- End wall for one half of a motor hood. It keeps fingers away and lets warm air out.
- The half hood is a channel of 1.5 mm steel, open toward an upright seam. Measured from the seam it is 97 mm wide; it is 164 mm high, and its two far corners have an outside radius of 10 mm.
- The other half starts across the seam, with a 1.5 mm gap between them.
- A 400 W servo is inside, its rear end 84 mm from this wall. It starts and stops all day.
- The hood rides on a moving carriage behind a press brake, where fitters reach in.
- Dust and oil mist; painted white.
- Quantity: 240 a year.

Air and fingers want opposite things, so the vents are long and narrow. Each slot is 52 × 6 mm: too narrow for a finger, and the motor is another 84 mm further in. Five of them give about 1,500 mm² of opening. They leave about 22 mm of sheet at either end, which keeps the wall stiff and the slots away from the weld.

The outline repeats the channel's: 164 mm high, 10 mm radius at the two far corners, square at the seam. The plate covers the channel's end and is welded around its edge. At the seam it stops 0.75 mm short, so this half supplies its share of the gap.

I use the hood's own 1.5 mm DC01. It is a flat laser blank, and the slots come in the same cut, so ventilation costs only a little cutting time and no tool.

The part in CadQuery (millimetres):

```python
"""Outer hood end."""

import cadquery as cq

SHEET = 1.5
SEAM = 1.5
COVER_R = 10
HOOD_OUTER_W = 97
HOOD_H = 164
HOOD_VENT_L = 52
HOOD_VENT_W = 6
HOOD_VENT_X = -49
HOOD_VENT_Z = (-62, -22, -2, 18, 58)

panel = (
    cq.Workplane("XY")
    .box(HOOD_OUTER_W - SEAM / 2, SHEET, HOOD_H, centered=(False, True, True))
    .translate((-HOOD_OUTER_W, 0, 0))
    .edges("|Y and <X")
    .fillet(COVER_R)
)

vents = (
    cq.Workplane("XZ")
    .pushPoints([(HOOD_VENT_X, z) for z in HOOD_VENT_Z])
    .slot2D(HOOD_VENT_L, HOOD_VENT_W)
    .extrude(SHEET, both=True)
)

result = panel.cut(vents)
```
